Design the toothed wheel that drives one track of a radio-controlled carrier; 200 are needed a year. Widths are from the track's centre plane.

- Shaft speed 190 rpm; track speed 1.7 to 1.8 m/s; peak torque 60 N m.
- Track: pins 40 mm apart in barrels 16 mm across.
- Guide horns, 10 mm wide, reach 25 mm inward from the pin line.
- On each side of the horns, windows from 5 to 13 mm let teeth through to the barrels. They reach 8 mm beyond the pin line.
- Hub: a 35.9 mm pilot and an 80 mm flange, whose face lies 6.5 mm inboard.
- Four M8 screws on a 60 mm circle clamp through steel sleeves, 13.08 mm outside and 13 mm long.
- Mud, damp, and no lubrication.

Fourteen teeth move 14 x 40 = 560 mm a turn, which is 1.77 m/s at 190 rpm. Cast nylon runs dry against the links. The blank is turned, then notched and drilled on a mill.

The horns divide the rim in two. A 12 mm groove gives them 1 mm each side; its 120 mm root clears their tips by about 2.6 mm. The two rims, 6 mm wide, have 1 mm each side in the windows.

The 190 mm outside reaches 5 mm past the pin circle. Midway between two pins that is 7.4 mm past their straight line, just inside the 8 mm windows. Notches of 16.6 mm seat the barrels, and the teeth taper by 1 mm a side over their last 4 mm to lead into the windows.

Both faces are dished by 5.5 mm, which leaves a 13 mm web, equal to the sleeves. The steel therefore takes the clamping force and the nylon cannot creep under it. At 60 N m each sleeve presses with 500 N on 13 x 13 mm, only 3 MPa.

CAD program (build123d, mm):

```python
"""Sprocket."""

from math import cos, pi, radians, sin
from build123d import *

LEAD_IN = 0.5
LINK_PITCH = 40
TEETH = 14
PIN_CIRCLE_R = LINK_PITCH / 2 / sin(pi / TEETH)
SPROCKET_D, SPROCKET_W, SPROCKET_GROOVE_D, SPROCKET_GROOVE_W = 190, 24, 120, 12  # to jump a tooth the track needs 35 of slack; its sprung road wheels free 22 when all are fully lifted
SPROCKET_DISH_D, SPROCKET_DISH = 100, 5.5
TOOTH_RELIEF, TOOTH_RELIEF_H = 1, 4  # both sides of each tooth taper to its tip, and lead horn and windows in
NOTCH_D, SEAT_ANGLE, TOOTH_R = 16.6, 120, 4  # the flanks run straight on from the seat, at a pressure angle of 17 degrees
HUB_D = 36
HUB_PCD = 60
HUB_SLEEVE_D = 13


def polar(r, angle, centre=(0, 0)):
    return centre[0] + r * cos(radians(angle)), centre[1] + r * sin(radians(angle))


def bolt_circle(pcd, count=4):
    return [polar(pcd / 2, 45 + 360 * k / count) for k in range(count)]


def outline(*corners, plane=Plane.XY):
    """A polygon; a corner's third number is its radius."""
    with BuildSketch(plane) as sketch:
        with BuildLine():
            Polyline([corner[:2] for corner in corners], close=True)
        make_face()
        for x, y, *radius in corners:
            if radius:
                fillet(sketch.vertices().sort_by_distance((x, y, 0))[0], radius[0])
    return sketch.sketch


def half_section(*corners):
    """The half section of a round piece from (diameter, z); a corner's third number is its chamfer."""
    plain = [Vector(corner[0] / 2, corner[1]) for corner in corners]
    points = []
    for k, (here, corner) in enumerate(zip(plain, corners)):
        neighbours = (plain[k - 1], plain[(k + 1) % len(plain)])
        points += [here + (other - here).normalized() * corner[2] for other in neighbours] if corner[2:] else [here]
    return outline(*[(p.X, p.Y) for p in points], plane=Plane.XZ)


def sprocket_teeth():
    """The rim with a notch for each barrel of the track; one notch lies on +x."""
    half = SEAT_ANGLE / 2
    seat_end = polar(NOTCH_D / 2, 180 - half, (PIN_CIRCLE_R, 0))
    flank_end = polar(NOTCH_D, 90 - half, seat_end)
    with BuildSketch() as notch:
        with BuildLine():
            ThreePointArc(seat_end, (PIN_CIRCLE_R - NOTCH_D / 2, 0), (seat_end[0], -seat_end[1]))
            Polyline(seat_end, flank_end, (flank_end[0], -flank_end[1]), (seat_end[0], -seat_end[1]))
        make_face()
    with BuildSketch() as teeth:
        Circle(SPROCKET_D / 2)
        with PolarLocations(0, TEETH):
            add(notch.sketch, mode=Mode.SUBTRACT)
        fillet([v for v in teeth.vertices() if Vector(v).length > SPROCKET_D / 2 - 0.1], TOOTH_R)
    return teeth.sketch


def sprocket_blank():
    face, web, flank, full = SPROCKET_W / 2, SPROCKET_W / 2 - SPROCKET_DISH, SPROCKET_GROOVE_W / 2, SPROCKET_D - 2 * TOOTH_RELIEF_H
    with BuildPart() as blank:
        revolve(half_section((SPROCKET_GROOVE_D, 0), (SPROCKET_GROOVE_D, flank), (full, flank), (SPROCKET_D, flank + TOOTH_RELIEF), (SPROCKET_D, face - TOOTH_RELIEF), (full, face),
                             (SPROCKET_DISH_D, face, 1), (SPROCKET_DISH_D, web), (HUB_D, web, LEAD_IN), (HUB_D, 0)), Axis.Z)
        mirror(about=Plane.XY)
    return blank.part


with BuildPart() as sprocket:
    extrude(sprocket_teeth(), SPROCKET_W, both=True)
    add(sprocket_blank(), mode=Mode.INTERSECT)
    with Locations(bolt_circle(HUB_PCD)):
        Hole(HUB_SLEEVE_D / 2)

result = sprocket.part
```
